At the front of a robot's elbow, one body must hold three wrist motors, their gears and the reducer that carries the forearm. The datum is the roll axis at the reducer's seat: the reducer has a 140 mm spigot 42 mm long and a 170 mm flange with twelve M6 holes on a 158 mm circle, and the elbow housing's face lies 114 mm behind. A window in that face lets the motors through: it reaches 93 mm to each side from 85 mm above the axis to 8 mm below, then 46 mm to the left and 69 mm to the right down to 102 mm below. The motors, with 70 mm pilots 3 mm high and four M5 on 90 mm, stand at that rear plane, 61.5 mm from the axis at 40°, 140° and 247° from the robot's left through upward; their 51 mm pinions drive 78 mm wheels lying 44 to 88 mm behind the seat, and the rearmost wheel needs a seat for a 32 mm bearing, 92 to 99 mm behind. A hose clamp sits on the robot's right, 93 mm from the axis at 169°, on two M4 screws 10 and 64 mm behind the seat. Take 2,450 N m of bending, greased gears and 400 a year.

Gear mesh depends on three centre distances of 61.5 mm, so motor pilots, bearing seat and reducer seat are all bored in one body. It is sand-cast in A356 over one core, because it rides on the moving elbow.

A drum that tapers from 178 to 173 mm leaves room for the M6 threads around the 140 mm bore. Behind that the bore is 84 mm, 3 mm clear of the wheels, and ends in the 32 mm bearing seat. Each pinion runs in a 55 mm pocket with 2 mm round it.

The rear plate is 20 mm thick and carries six M10 screws. Tilting about its lower edge, the top pair sees 2.45 x 10⁶ x 168 / 74,768 = 5.5 kN each, far below an M10's preload.

Two 8 mm dowels set its place. One hole is round; the other is a slot of 10 x 8.02 mm, so it fixes the angle without fighting the first. Two threaded ports let new grease push out the old.

The model, in CadQuery:

```python
"""Gearbox. The origin is on the roll axis at the reducer's seat; X points to the robot's left, Y up and Z forward."""

import math
import cadquery as cq


def polar(radius, angle):
    return radius * math.cos(math.radians(angle)), radius * math.sin(math.radians(angle))


def ring(diameter, count, first=0):
    return [polar(diameter / 2, first + 360 * k / count) for k in range(count)]


def grid(us, vs):
    return [(u, v) for u in us for v in vs]


def turn(axis, angle):
    return cq.Location((0, 0, 0), axis, angle)


X, Y, Z = (1, 0, 0), (0, 1, 0), (0, 0, 1)
FORWARD, REARWARD = turn(Y, 90), turn(Y, -90)
DRAFT = 1.2
END_PLAY = 0.5
SLOT_PLAY = (2, 0.02)  # along and across a slot in which a pin only clocks its piece
PITCH = {4: 0.7, 5: 0.8, 6: 1}
MOTOR_PILOT = 3
ELBOW_FRONT = 104
ROLL_SEAT = 218
GEARBOX_BACK, GEARBOX_PLATE, GEARBOX_DRUM = ELBOW_FRONT - ROLL_SEAT, 20, 178
GEARBOX_OUTLINE = [(76, -112, 14), (82, -33, 2), (117, -33, 6), (117, 70, 10), (86, 104, 12), (-86, 104, 12), (-117, 70, 10), (-117, -34, 12), (-96, -112, 14)]
GEARBOX_SCREWS = [*grid((-105, 105), (-18, 56)), (-84, -94), (62, -94)]
GEARBOX_DOWELS, DOWEL, DOWEL_SLOT_DEEP = grid((-106, 106), (18,)), (8, 20), 11  # the first locates the gearbox; the second clocks it, in a slot
SUPPORT_RIB_AT = turn(Z, 169) * cq.Location((95, 0, GEARBOX_BACK))  # it carries the clamp at the hose sleeve's start
GEARBOX_SUPPORT_AT = SUPPORT_RIB_AT * turn(Y, -DRAFT) * cq.Location((0, 0, 77)) * turn(Y, 90)
WRIST_MOTOR_ANGLE = {4: 140, 5: 247, 6: 40}  # the lowest motor draws out past the elbow's gear housing
WRIST_MOTOR_SPOT = {axis: polar(1.5 * (50 + 32) / 2, angle) for axis, angle in WRIST_MOTOR_ANGLE.items()}
WRIST_PINION_END = {axis: z1 - GEARBOX_BACK + 1 for axis, z1 in {4: -44, 5: -64, 6: -78}.items()}
J6_WHEEL_Z = -99
PLUG = 8
PLUG_PITCH = 1
PLUG_THREAD = 13
PLUG_SUNK = 6
MARK, MARK_DEPTH = 2.5, 2


def spun(points):
    """A body of revolution about Z through points (radius, z)."""
    return cq.Workplane("XZ").polyline(points).close().revolve(360, (0, 0, 0), (0, 1, 0))


def tapped_holes(plane, spots, size, reach):
    thread_depth = reach + 2 * PITCH[size]
    drill_depth = thread_depth + 2 * PITCH[size]
    threads = cq.Workplane(plane).pushPoints(spots).circle(size / 2).extrude(-thread_depth)
    drills = cq.Workplane(plane).pushPoints(spots).circle((size - PITCH[size]) / 2).extrude(-drill_depth)
    return threads.union(drills)


def drilled(place, depth, diameter, mouth=()):
    """A grease way that ends in the drill's point."""
    points, z = [(0, PLUG_SUNK)], PLUG_SUNK
    for width, end in [*mouth, (diameter, -depth)]:
        points += [(width / 2, z), (width / 2, end)]
        z = end
    points.append((0, -depth - 0.3 * diameter))
    return cq.Workplane(obj=spun(points).val().moved(place))


# the cast skin
outline = cq.Sketch().polygon([(u, v) for u, v, _ in [*GEARBOX_OUTLINE, GEARBOX_OUTLINE[0]]])
for u, v, radius in GEARBOX_OUTLINE:
    outline = outline.reset().vertices(cq.selectors.NearestToPointSelector((u, v, 0))).fillet(radius)
outline = outline.reset()

back = cq.Workplane("XY", origin=(0, 0, GEARBOX_BACK))
box = back.placeSketch(outline).extrude(GEARBOX_PLATE, taper=DRAFT).faces(">Z").edges().fillet(3)

drum = cq.Workplane("XY", origin=(0, 0, GEARBOX_BACK)).circle(GEARBOX_DRUM / 2).extrude(-GEARBOX_BACK, taper=DRAFT)
box = box.union(drum)

support_rib = cq.Sketch().rect(20, 31).vertices().fillet(3)
rib = (
    cq.Workplane(cq.Plane(SUPPORT_RIB_AT * cq.Location((-10, 0, 0))))
    .placeSketch(support_rib)
    .extrude(-GEARBOX_BACK, taper=DRAFT)
)
box = box.union(rib)

for axis, (x, y) in WRIST_MOTOR_SPOT.items():
    boss = (
        cq.Workplane("XY", origin=(x, y, GEARBOX_BACK))
        .circle(72 / 2)
        .extrude(max(WRIST_PINION_END[axis], 44) + 12, taper=DRAFT)
        .faces(">Z").edges().fillet(6)
    )
    box = box.union(boss)

# the reducer's and the wheels' bore
gearbox_bore = spun([
    (0, 0), (70.8, 0), (70, -0.8), (70, -43), (42, -43), (42, -92),
    (16, -92), (16, J6_WHEEL_Z - END_PLAY),
    (13.5, J6_WHEEL_Z - END_PLAY), (13.5, J6_WHEEL_Z - 1.5), (0, J6_WHEEL_Z - 1.5),
])
box = box.cut(gearbox_bore, clean=False)

# the wrist motors' pilots, pinion bores and screws
for axis, (x, y) in WRIST_MOTOR_SPOT.items():
    pilot_end, bore_end = MOTOR_PILOT + 0.5, max(WRIST_PINION_END[axis], 44) + 1.5
    pinion_bore = spun([
        (0, 0), (35.5, 0), (35, 0.5), (35, pilot_end),
        (27.5, pilot_end), (27.5, bore_end), (0, bore_end),
    ]).translate((x, y, GEARBOX_BACK))
    motor_seat = cq.Plane((x, y, GEARBOX_BACK), X, (0, 0, -1))
    box = box.cut(pinion_bore, clean=False)
    box = box.cut(tapped_holes(motor_seat, ring(90, 4, 45), 5, 16 - 8), clean=False)

# dowels
dowel_holes = (
    cq.Workplane("XY", origin=(0, 0, GEARBOX_BACK))
    .pushPoints(GEARBOX_DOWELS)
    .circle(DOWEL[0] / 2)
    .extrude(GEARBOX_PLATE)
)
dowel_slot = (
    cq.Workplane("XY", origin=(*GEARBOX_DOWELS[1], GEARBOX_BACK))
    .slot2D(DOWEL[0] + SLOT_PLAY[0], DOWEL[0] + SLOT_PLAY[1])
    .extrude(DOWEL_SLOT_DEEP)
)
box = box.cut(dowel_holes, clean=False).cut(dowel_slot, clean=False)

# the gearbox's own screws, with their heads' seats sunk into the plate
screw_seats = (
    cq.Workplane("XY", origin=(0, 0, GEARBOX_BACK + 18))
    .pushPoints(GEARBOX_SCREWS)
    .circle(18 / 2)
    .extrude(4)
)
screw_holes = (
    cq.Workplane("XY", origin=(0, 0, GEARBOX_BACK + 18))
    .pushPoints(GEARBOX_SCREWS)
    .circle(11 / 2)
    .extrude(-19)
)
box = box.cut(screw_seats, clean=False).cut(screw_holes, clean=False)

# tapped holes for the reducer's case and the hose support
box = box.cut(tapped_holes(cq.Plane.XY(), ring(158, 12, 15), 6, 25 - 14), clean=False)
box = box.cut(tapped_holes(cq.Plane(GEARBOX_SUPPORT_AT), [(-27, 0), (27, 0)], 4, 8 - 3), clean=False)

# grease ports and the zero mark
for angle in (0, 200):
    port = turn(Z, angle) * cq.Location((GEARBOX_DRUM / 2 - 2, 0, -52)) * FORWARD
    box = box.cut(drilled(port, 48, PLUG - PLUG_PITCH, [(PLUG, -PLUG_THREAD)]), clean=False)
zero_mark = cq.Location((2.5 - GEARBOX_DRUM / 2, 0, -5)) * REARWARD
box = box.cut(drilled(zero_mark, MARK_DEPTH, MARK), clean=False)

result = box
```
